- Job: floor of a servo drive mounted on its motor; carries the electronics and passes their heat to the motor housing. 240 a year.
- Datum: middle of the front edge, underside; x back, y across, z up (mm).
- Cover: 188 × 70, corners R4, gasket face at z 7.2; M3 at (7, ±21), (120, ±30.5), (183.5, ±30.5).
- Motor: flat seat below; M4 at (10, ±8.5), (86, ±17); lead opening 32 × 24 at (80, 0); 2 mm cord seal in the seat, its corners at (4, ±13), (40, ±22.3), (130, ±22.3).
- Boards: underside z 9.5; M3 at (24, ±20.5), (56, ±20.5), (102, ±25.5), (165, 19.5).
- Power module: 36 × 23 at (140, 0), underside z 5; M3 at x 124.1 and 155.9.
- Socket from below: opening 12 × 22 at (173, 4.5); M3 at (162, ±10); sealing flange x 151 to 185, y −15 to 22.
- Earth lug: M3 at (80, −26), z 7.2.
- Damp wiping outside; motor housing up to 100 °C.

Heat must cross from the power module to the motor, and damp must stay out. One piece of 6061 aluminium, milled from plate, does both without a joint in the floor.

The pocket leaves a 2.5 mm floor. Under the module a solid pad rises to 5 mm, so inside the pocket only that small area needs a fine finish. Seven bosses of 7 mm carry the boards at 9.5 mm. Their tapping holes stop 2.75 mm above the underside, so they open no way in for water. The power module's two screw holes do go through the floor: the front one, like the lead opening and the motor's screws, lies inside the motor's cord seal, and the socket's flange shuts the rear one. The bosses stand 2.3 mm above the gasket face, and the blank must be thick enough for them.

Beside the lead opening the pocket narrows and leaves a ledge at full height. It gives the earth screw 5 mm of thread and backs the inverter's front bosses. Pocket corners are 3 mm in radius, for an ordinary end mill.

The part in CadQuery (millimetres):

```python
"""Drive tray."""

import cadquery as cq

FRAME = 70
DRIVE_L = 188
DRIVE_CORNER_R = 4
TRAY_H = 7.2
COVER_SCREWS = ((7, 21), (120, 30.5), (183.5, 30.5))
FLOOR_T = 2.5
ROOM_R = 3
ROOM = ((5, 15.5), (12.5, 15.5), (12.5, 30), (110, 30), (115, 25), (125, 25), (130, 30), (171, 30), (177, 24), (183, 24))
LEAD_WAY_X, LEAD_WAY, LEAD_WAY_R = 80, (32, 24), 6.2
TRAY_SCREWS = ((10, 8.5), (86, 17))  # clear of both boards, so that the drive comes off whole
LEDGE = ((75, 30), (75, 22), (106, 22), (109, 25))  # carries the earth screw and the inverter's front bosses
EARTH_LUG = (80, -26)
EARTH_LUG_DEPTH = 5
BOARD_Z = 9.5
BOARD_BOSS_D = 7
CONTROL_HOLES = ((24, 20.5), (24, -20.5), (56, 20.5), (56, -20.5))
INVERTER_HOLES = ((102, 25.5), (102, -25.5), (165, 19.5))
MODULE_X = 140
MODULE_SIZE = (36, 23, 3.1)
MODULE_Z = 5
MODULE_HOLE_PITCH = 31.8
SOCKET_INSERT_AT = (173, 4.5)
SOCKET_INSERT = (12, 22)
SOCKET_SCREW = (162, 10)
PITCH = {3: 0.5, 4: 0.7, 5: 0.8, 6: 1, 8: 1.25, 10: 1.5, 12: 1.75, 16: 2}
TAP_DRILL = {3: 2.5, 4: 3.3, 5: 4.2, 6: 5, 8: 6.8, 16: 14}
CLEARANCE = {3: 3.4, 4: 4.5, 5: 5.5, 6: 6.6}


def both_sides(half):
    return [*half, *((x, -y) for x, y in reversed(half))]


def outline(corners, radius, z, height):
    """A prism through (x, y) corners, all rounded."""
    return (
        cq.Workplane("XY", origin=(0, 0, z))
        .polyline(corners).close()
        .extrude(height)
        .edges("|Z").fillet(radius)
    )


def rounded_block(at, size, radius, height):
    return (
        cq.Workplane("XY")
        .center(*at)
        .rect(*size)
        .extrude(height)
        .edges("|Z").fillet(radius)
    )


def drill(points, z, d, depth):
    """Cutters for holes down from z at each point."""
    return cq.Workplane("XY", origin=(0, 0, z)).pushPoints(points).circle(d / 2).extrude(-depth)


def core_depth(size, depth):
    return depth + 2.5 * PITCH[size]


def tap_blind(points, z, size, depth):
    return drill(points, z, size, depth).union(drill(points, z, TAP_DRILL[size], core_depth(size, depth)))


TRAY_HOLES = both_sides(TRAY_SCREWS)
COVER_HOLES = both_sides(COVER_SCREWS)
BOARD_HOLES = [*CONTROL_HOLES, *INVERTER_HOLES]
MODULE_HOLES = [(MODULE_X + side * MODULE_HOLE_PITCH / 2, 0) for side in (-1, 1)]
SOCKET_HOLES = both_sides([SOCKET_SCREW])
DRIVE_OUTLINE = both_sides([(0, FRAME / 2), (DRIVE_L, FRAME / 2)])
BOARD_THREAD_DEPTH = 5.5
MODULE_SEAT = (MODULE_SIZE[0] + 2, MODULE_SIZE[1])
TRAY_ROOM = both_sides([*ROOM[:3], *LEDGE, *ROOM[5:]])

bosses = cq.Workplane("XY").pushPoints(BOARD_HOLES).circle(BOARD_BOSS_D / 2).extrude(BOARD_Z)

tray = (
    outline(DRIVE_OUTLINE, DRIVE_CORNER_R, 0, TRAY_H)
    .cut(outline(TRAY_ROOM, ROOM_R, FLOOR_T, TRAY_H))
    .union(bosses)
    .union(rounded_block((MODULE_X, 0), MODULE_SEAT, 2, MODULE_Z))
    .cut(rounded_block((LEAD_WAY_X, 0), LEAD_WAY, LEAD_WAY_R, FLOOR_T))
    .cut(rounded_block(SOCKET_INSERT_AT, SOCKET_INSERT, ROOM_R, FLOOR_T))
    .cut(tap_blind(BOARD_HOLES, BOARD_Z, 3, BOARD_THREAD_DEPTH))
    .cut(tap_blind([EARTH_LUG], TRAY_H, 3, EARTH_LUG_DEPTH))
    .cut(drill([*COVER_HOLES, *MODULE_HOLES], TRAY_H, 3, TRAY_H))
    .cut(drill(TRAY_HOLES, FLOOR_T, CLEARANCE[4], FLOOR_T))
    .cut(drill(SOCKET_HOLES, FLOOR_T, CLEARANCE[3], FLOOR_T))
)

result = tray
```
